This is the lower body of a pool robot, and everything else is fixed to it. Measure x from the middle, y rearward and z up from the pool floor. Brushes of 41.9 mm radius turn on axes at z 41.5, y -160 and y 180.7. Side frames seat at x ±128, and their 17 mm tubes plug in on those axes. Each frame takes four 3.5 mm screws, at (y, z) (-100, 36), (10, 82), (70, 30) and (168, 100), and the 17.5 mm bore of its wheel stub slips over a spigot at (150, 73). A 4 kg dry hull, 183 x 133 mm, is centred at y 67.5 with its underside at z 17.5; its flange rests at z 114, located at x ±107.5, y 5. It is screwed down at x ±107.5, y 15 and y 141. It is lowered in with its two drive pods on, which reach out through the side walls at y 106, z 73 and are 51 mm wide and 67 mm high. A bulkhead of the top shell closes down over the hull at y 72.5, and the pump sucks from the room ahead of it. A rubber skirt round the inlet and two drain flaps button into 4 mm holes in the floor. A filter basket's 137 x 46 mm socket, centred at y -68.5, fits over the water inlet.

The top shell takes three screws a side, at (110, -124), (113, -20) and (113, 50), and lifts the whole robot through them with 140 N. Moulded neighbours vary by about half a millimetre over the axle distance. It lives in chlorinated water and sun; 30,000 a year.

At this volume a piece with so many seats belongs in one mould. ASA stands the sun. The cavity forms the underside, and one slide on each side forms the bosses, ears and tube seats.

The floor is 3 mm thick and 14 mm above the ground. The brush wells have a 44 mm radius, which leaves 2.1 mm round the brushes. A raised block round the inlet plugs into the basket's socket.

Each rear tube has a round seat, which locates its side frame. The front seat is a level slot with 0.6 mm of room each way: it carries the load up and down and leaves the length free. Ribbed rings stiffen the wall round these seats. Two 3.5 mm pegs locate the hull. A thin fork at the middle of each well holds the pin between two brush halves.

The part in build123d (millimetres):

```python
"""Chassis."""

import math
from build123d import *

WALL = 3
THIN = 2.5
DRAFT = 0.6
FAR = 400
SIDES = (1, -1)
UP = (0, 0, 1)
DOWN = (0, 0, -1)
RIGHT = (1, 0, 0)
BACK = (0, 1, 0)
MID_PILOT = 2.8
MID_CLEAR = 3.8
MID_BOSS = 7.4
FRONT_R, REAR_R = 41.5, 73
FRONT, REAR = (-160, FRONT_R), (150, REAR_R)
MODULE = 2
RING_TEETH = 58
PINION_TEETH = 14
MESH = MODULE * (RING_TEETH - PINION_TEETH) / 2
MOTOR = (REAR[0] - MESH, REAR[1])
BRUSH = (REAR[0] + math.sqrt(MESH**2 - (REAR_R - FRONT_R) ** 2), FRONT_R)  # rear brush
STUB_BORE = 17.5
SEAT_PLAY = 0.1
SHAFT_D = 8
FRAME_X = 128
TUBE_D = 17
FRAME_SCREWS = [(-100, 36), (10, 82), (70, 30), (168, 100)]
FRAME_ROOM = 0.6  # each way; a frame is located at its rear tube, and its front tube and far screws stand in slots that point there
FLOOR, TUB_X, TUB_TOP, NOSE_EAR, CHEEK_X, CHEEK_R, WELL_R = 14, 101.5, 114, 88.5, 110, 29.5, 44
TAIL_END = 64  # the angle at which the rear brush well ends
INTAKE_Y, INTAKE_W, INTAKE_L = -75, 130, 26
THROAT_Y, THROAT_W, THROAT_L, THROAT_R, THROAT_TOP = -68.5, 137, 46, 5.5, 34  # the basket's socket; the chassis fills it
DRAIN, DRAIN_W, DRAIN_L = (45, -19), 44, 16
STUD_D = 4
SKIRT_STUDS = [(x, INTAKE_Y + y) for x in (-55, 0, 55) for y in (-22, 22)]
DRAIN_STUDS = [(-16, -17), (16, -17)]
SHELL_SCREWS = [(110, -124, NOSE_EAR, 32), (113, -20, TUB_TOP, 17), (113, 50, TUB_TOP, 27)]  # x, y, seat; the last figure is for the shell's own bosses and is not used here
HULL_EARS, HULL_PEG, PEG_D = [(107.5, 15), (107.5, 141)], (107.5, 5), 3.5
TUB_RAMP = [(-110, NOSE_EAR), (-32, TUB_TOP)]  # the top of its side walls, as (y, z)
BULKHEAD_Y = 72.5  # ahead of it is the pump's suction room; sponge strips close it along the brim and round the hull
SPONGE_T = 3
SPONGE_GAP = 2
HULL_STRIP = 6
STRIP_Y = BULKHEAD_Y - 1
BRIM = [(50, -167.3), (85, -165.9), (102, -164.4), (108, -161.8), (111.5, -157), (114.5, -145), (120, -110), (120.6, -32), (121.8, BULKHEAD_Y + 2)]  # it runs SPONGE_GAP inside the shell
PILOT_H, PILOT_PLAY = 1.2, 0.3  # the shell's four bosses at z 114 stand in sockets; its front pair stands on flat ears
HULL_W = 183
HULL_Y = 67.5
FLANGE = 9
BASKET_Z = 22


def lean(length, angle=DRAFT):
    return length * math.tan(math.radians(angle))


def polar(r, angle, centre=(0, 0)):
    return centre[0] + r * math.cos(math.radians(angle)), centre[1] + r * math.sin(math.radians(angle))


def facing(at, way):
    return Plane(origin=at, x_dir=BACK if abs(way[0]) == 1 else RIGHT, z_dir=way)


def peg(at, d, length, way=UP, draft=DRAFT):
    """A round boss or core pin, d across at its start, that narrows along way."""
    if not draft:
        return Solid.make_cylinder(d / 2, length, facing(at, way))
    return Solid.make_cone(d / 2, d / 2 - lean(length, draft), length, facing(at, way))


def pad(at, w, h, length, way=UP, r=0, draft=DRAFT):
    """A rectangular boss, rib or pocket, w by h at its start, that narrows along way."""
    with BuildPart() as block:
        with BuildSketch(facing(at, way)):
            RectangleRounded(w, h, r) if r else Rectangle(w, h)
        extrude(amount=length, taper=draft)
    return block.part


def slot(at, toward, d, overall, length, way=UP, draft=DRAFT):
    """An oblong core pin, d by overall at its start, that points toward a place in the same face and narrows along way."""
    with BuildPart() as pin:
        with BuildSketch(Plane(origin=at, x_dir=Vector(toward) - Vector(at), z_dir=way)):
            SlotOverall(overall, d)
        extrude(amount=length, taper=draft)
    return pin.part


def across(points, x0=-FAR, x1=FAR):
    """A side outline (y, z), drawn out from x0 to x1."""
    return Solid.extrude(Face(Wire.make_polygon([(x0, y, z) for y, z in points])), (x1 - x0, 0, 0))


def along(points, y0=-FAR, y1=FAR):
    """A front outline (x, z), drawn out from y0 to y1."""
    return Solid.extrude(Face(Wire.make_polygon([(x, y0, z) for x, z in points])), (0, y1 - y0, 0))


def both(points):
    """Places given for the right side, on both sides."""
    return [(s * x, *rest) for x, *rest in points for s in SIDES]


def symmetric(points):
    """A closed outline from its right half."""
    return [*points, *((-x, y) for x, y in reversed(points))]


def boss_socket(at, d):
    """The room for the end of a boss d across; it widens toward its mouth."""
    return peg(at, d + PILOT_PLAY, PILOT_H, draft=-15)


TUB_END = polar(WELL_R + WALL, TAIL_END, BRUSH)


def well(centre, r, start, end):
    return [polar(r, start + (end - start) * k / 2, centre) for k in range(3)]


def tub_profile(lift, rear_end):
    """All that lies above the floor and the two brush wells, lift above their underside."""
    front, rear = well(FRONT, WELL_R + lift, 90, 1), well(BRUSH, WELL_R + lift, 179, TAIL_END)
    floor = [(front[2][0] + 0.5, FLOOR + lift), (rear[0][0] - 0.5, FLOOR + lift)]
    with BuildSketch(Plane.YZ) as profile:
        with BuildLine():
            ThreePointArc(*front)
            Polyline(front[2], *floor, rear[0])
            ThreePointArc(*rear)
            Polyline(rear[2], *rear_end, (FAR, FAR), (-FAR, FAR), (-FAR, front[0][1]), front[0])
        make_face()
    return extrude(profile.sketch, FAR, both=True, mode=Mode.PRIVATE)


def tub_below():
    """The room under the floor, in the brush wells and between the cheeks."""
    y, z = TUB_END
    return along(symmetric([(TUB_X + lean(NOSE_EAR + 50), -50), (TUB_X, NOSE_EAR)]), -FAR + 1, FAR - 1) - tub_profile(0, [(y + 0.3, z - 0.5), (FAR, z - 0.5)])


def tub_above():
    return tub_profile(WALL, [(FAR, TUB_END[1])])


def brim():
    """The lip over the front brushes and the ledges along the side walls."""
    top, inner, outer = [(BRIM[0][1] - 1, NOSE_EAR), *TUB_RAMP, (BRIM[-1][1] + 1, TUB_TOP)], TUB_X + WALL - 1, BRIM[-1][0] + 1
    with BuildPart() as ledge:
        for x, thick in ((inner, WALL - 0.2), (outer, WALL - 0.6)):
            with BuildSketch(Plane.YZ.offset(x)):
                Polygon(*[(y, z - thick) for y, z in top], *reversed(top), align=None)
        loft(ruled=True)
        mirror(about=Plane.YZ)
        add(across([top[0], (FRONT[0], NOSE_EAR), (FRONT[0], NOSE_EAR - WALL), (top[0][0], NOSE_EAR - WALL)], -inner, inner))
        with BuildSketch():
            Polygon(*symmetric(BRIM), align=None)
        extrude(amount=FAR, mode=Mode.INTERSECT)
    return ledge.part


def locating_peg(at):
    return peg(at, PEG_D, THIN, draft=0) + peg(Vector(at) + Vector(0, 0, THIN), PEG_D, 1, draft=30)


def tube_seat(side, at):
    """The seat in a cheek that a frame's tube plugs into: a bore at the rear, and at the front a level slot."""
    mouth, d, inward = (side * CHEEK_X, *at), TUBE_D - 2 * lean(FRAME_X - CHEEK_X) + SEAT_PLAY, (-side, 0, 0)
    if at == FRONT:
        rear, overall = (side * CHEEK_X, *BRUSH), d - SEAT_PLAY + 2 * FRAME_ROOM
        return slot(mouth, rear, d, overall, CHEEK_X - TUB_X, inward) + slot(mouth, rear, d + 1.4, overall + 1.4, 0.7, inward, 45)
    return peg(mouth, d, CHEEK_X - TUB_X, inward) + peg(mouth, d + 1.4, 0.7, inward, 45)


def centre_stay(axle, toward):
    """The thin fork between two brush halves; the pool's floor presses their centre pin up into it."""
    (y, z), reach, mouth = axle, WELL_R + WALL / 2, SHAFT_D / 2 + 0.1
    with BuildPart() as stay:
        add(pad((0, y + toward * (reach - SHAFT_D) / 2, z + reach), 2.4, reach + SHAFT_D, reach + SHAFT_D - 1, DOWN, draft=0.5))
        add(peg((-WALL, y, z), 2 * reach, 2 * WALL, RIGHT, 0), mode=Mode.INTERSECT)
        add([peg((-WALL, y, z), 2 * mouth, 2 * WALL, RIGHT, 0), across([(y + s, h) for s, h in symmetric([(mouth + 1, z - SHAFT_D), (mouth - 0.05, z + 0.5)])])], mode=Mode.SUBTRACT)
    return stay.part


def intake_slot():
    return pad((0, INTAKE_Y, FLOOR), INTAKE_W + 1, INTAKE_L + 1, THROAT_TOP - FLOOR, r=3.5, draft=1)


def pod_notch():
    return [(MOTOR[0] + y, z) for y, z in symmetric([(8, 38), (26, 56), (27, TUB_TOP + 1)])]


def cheek(side, at, r):
    """The ribbed ring round a brush's shaft, on the outside of the chassis."""
    height = CHEEK_X - TUB_X - WALL
    with BuildPart() as ring:
        with BuildSketch():
            Circle(r)
            Rectangle(2 * r, r, align=(Align.CENTER, Align.MIN), mode=Mode.SUBTRACT)
        extrude(amount=-WALL)
        with BuildSketch():
            Circle(r)
            Circle(r - THIN, mode=Mode.SUBTRACT)
            Rectangle(2 * r, r, align=(Align.CENTER, Align.MIN), mode=Mode.SUBTRACT)
        extrude(amount=height, taper=1)
        add(peg((0, 0, 0), 34, height - 1, draft=1) - peg((0, 0, height), 30.2, height, DOWN, 1))
        add([Rotation(0, 0, a) * pad(((r + 5) / 2, 0, 0), r - 7.5, 2, height - 1, draft=1) for a in (210, 250, 290, 330)])
        add(peg((0, 0, 0), TUBE_D + 5, height, draft=1))
    return Plane(origin=(side * (TUB_X + WALL), *at), x_dir=(0, side, 0), z_dir=(side, 0, 0)) * ring.part


outer = TUB_X + WALL
with BuildPart() as tub:
    with BuildSketch(Plane.YZ):
        Polygon((FRONT[0], FLOOR), (BRUSH[0], FLOOR), (BRUSH[0] + 25, FRONT_R), TUB_END, (174, TUB_TOP - 6), (150, TUB_TOP), *reversed(TUB_RAMP), (FRONT[0] - 1.6, NOSE_EAR), (FRONT[0] - 17, 60), (FRONT[0] - 22, FRONT_R), align=None)
    extrude(amount=outer, both=True)
    for side in SIDES:
        for at, r in ((FRONT, CHEEK_R), (BRUSH, CHEEK_R - 4)):
            add(cheek(side, at, r))
    add(tub_below(), mode=Mode.SUBTRACT)
    add(tub_above() & along(symmetric([(TUB_X - 0.3, FLOOR), (TUB_X - 0.3 + lean(120), FLOOR + 120)])), mode=Mode.SUBTRACT)
    add(brim())
    add(pad((0, STRIP_Y, TUB_TOP), HULL_W + 2 * (FLANGE + SPONGE_GAP), HULL_STRIP + 1, SPONGE_T, DOWN, draft=0), mode=Mode.SUBTRACT)
    add([pad((side * (HULL_W / 2 + SPONGE_GAP + 4.7), BULKHEAD_Y, FLOOR + 1), 11, 3.4, TUB_TOP - SPONGE_GAP - FLOOR - 1, draft=0.5) for side in SIDES])  # fins that bear on the hull's seal
    add([peg((x, y, z), MID_BOSS + 3.6, PILOT_H, draft=3) - boss_socket((x, y, z), MID_BOSS - 0.4) for x, y, z, _ in both(SHELL_SCREWS[1:])])
    add([locating_peg((*at, TUB_TOP)) for at in both([HULL_PEG])])
    add(pad((0, THROAT_Y, FLOOR + 1), THROAT_W - 0.4, THROAT_L - 0.4, THROAT_TOP - FLOOR - 1, r=THROAT_R, draft=1))
    add(pad((0, SKIRT_STUDS[1][1] - 0.6, THROAT_TOP), INTAKE_W, 10.4, THROAT_TOP - FLOOR - WALL, DOWN, r=3, draft=1), mode=Mode.SUBTRACT)
    add([centre_stay(FRONT, 1), centre_stay(BRUSH, -1)])
    add(peg((0, HULL_Y, FLOOR), 4.5, FLOOR - FRONT_R + CHEEK_R, DOWN, 2))  # what is left of the sprue
    add([pad((side * 78, -60, FLOOR + 1), 2.2, 84, BASKET_Z - FLOOR - 1, draft=1) for side in SIDES])  # rails under the basket
    for side in SIDES:
        way = (side, 0, 0)
        add([peg((side * (outer - 1), *at), MID_BOSS + 0.4, FRAME_X - outer + 1, way) for at in FRAME_SCREWS])
        add(peg((side * (outer - 1), *REAR), STUB_BORE - 0.25, 8, way) - peg((side * (outer + 7), *REAR), STUB_BORE - 4.6, 7, (-side, 0, 0)))
        add([pad((side * (outer - 1), y, z - WALL / 2), 12, WALL, x + 6 - outer, way, draft=0) for x, y, z, _ in SHELL_SCREWS])
        add([pad((side * (outer - 1), y, TUB_TOP - 7), MID_BOSS, 14, x + 4.5 - outer, way) for x, y in HULL_EARS])
        holes = [peg((side * FRAME_X, *at), MID_PILOT + 0.1, FRAME_X - outer, (-side, 0, 0), 0.5) for at in FRAME_SCREWS]
        holes += [tube_seat(side, at) for at in (FRONT, BRUSH)]
        holes += [peg((side * x, y, z), MID_CLEAR, WALL, DOWN, 0) for x, y, z, _ in SHELL_SCREWS]
        holes += [peg((side * x, y, TUB_TOP), MID_PILOT, 11.5, DOWN, 0) for x, y in HULL_EARS]
        holes += [across(pod_notch(), side * (TUB_X - 1), side * (outer + 1))]
        holes += [pad((side * (DRAIN[0] + k * DRAIN_W / 3), DRAIN[1], FLOOR), DRAIN_W / 3 - 3, DRAIN_L, WALL, r=2, draft=0) for k in (-1, 0, 1)]
        holes += [peg((side * DRAIN[0] + x, DRAIN[1] + y, FLOOR), STUD_D, WALL, draft=0) for x, y in DRAIN_STUDS]
        add(holes, mode=Mode.SUBTRACT)
    add([peg((*at, FLOOR), STUD_D, WALL, draft=0) for at in SKIRT_STUDS], mode=Mode.SUBTRACT)
    add(intake_slot(), mode=Mode.SUBTRACT)

result = tub.part
```
